The outward slots in the front posts of a workstation collect dirt and catch sleeves. A cover is wanted that closes one slot over its full height.

- Slot: 8.2 mm wide at the mouth, between lips 4.5 mm thick. Behind the lips it widens to 20 mm, and its floor is 12.2 mm below the face.
- Length of the slot: 1,800 mm, closed by a cap above and a plate below.
- The cover must not stand proud of the post's face.
- It is pushed in by hand without tools, stays in when brushed against, and can be pulled out again.
- Oily hands and indoor temperatures.
- 480 a year.

The cover has to give way as it goes in and then hold itself, so I use a springy U-section in PVC, which also stands oil. It is extruded to order in this section and cut to 1,797 mm.

The web is 8.0 mm wide and lies flush with the post's face. Two legs, 1 mm thick, reach 12.0 mm into the slot. Just behind the 4.5 mm lips each leg has a barb standing out 0.5 mm, so the strip measures 9.0 mm there against a mouth of 8.2 mm. The legs bend inward by 0.4 mm each on the way in, then spring out under the lips. Below the barbs the legs taper to 7.8 mm across, which starts them in the slot by hand.

The strip is 3 mm shorter than the slot. Warmed by 20 °C, 1,800 mm of PVC grows about 1.7 mm more than the aluminium post, and a strip that filled the slot from plate to cap would bow out of it or push the cap up. Stood on the plate, this one leaves 3 mm open under the cap. That misses the full height by 3 mm, and the buyer must be asked to accept it.

The strip must also come out again. Barbs with upper faces square to the pull would not let go, and the flush web gives no hold. So these faces slope at 45°, from the leg at 4.4 mm below the post's face to the full 9.0 mm across at 4.9 mm. A small screwdriver in the gap under the cap lifts the end, and the rest is pulled out by hand.

If the web and the legs above the barbs were as wide as the mouth, a strip slightly over size would jam. At 8.0 mm across they have 0.1 mm of play on each side. The mouth then doesn't stop the strip from being pushed in too deep, and legs of 6.5 mm would end 5.7 mm above the slot's floor. The legs therefore reach 12.0 mm below the post's face, so that the floor stops them with the web no more than 0.2 mm under flush.

CAD program (CadQuery, mm):

```python
"""Post strip."""

import cadquery as cq

SLOT_W = 8.2
SLOT_LIP = 4.5
SLOT_DEPTH = 12.2
STRIP_GAP = 3  # under the cap: room for the strip to grow when warm, and for a screwdriver to lift its end
HEIGHT = 1900
CASTOR_H = 88
CASTOR_PLATE_T = 12
BASE_Z = CASTOR_H + CASTOR_PLATE_T
POST_L = HEIGHT - BASE_Z


def strip_section():
    """A U that lies flush in the slot, whose floor stops its legs; its sloped barbs catch under the lips."""
    play, wall, barb, foot = 0.1, 1, 0.5, SLOT_DEPTH - 0.2
    edge = SLOT_W / 2 - play
    catch = SLOT_LIP - play  # from here the barb slopes at 45 degrees, past the lip's corner
    half = [(0, edge), (-catch, edge), (-catch - barb, edge + barb), (-foot, edge - 0.1), (-foot, edge - wall), (-wall, edge - wall)]
    return cq.Workplane("XY").polyline(half + [(x, -y) for x, y in half[::-1]]).close()


length = POST_L - STRIP_GAP

result = strip_section().extrude(length / 2, both=True)
```
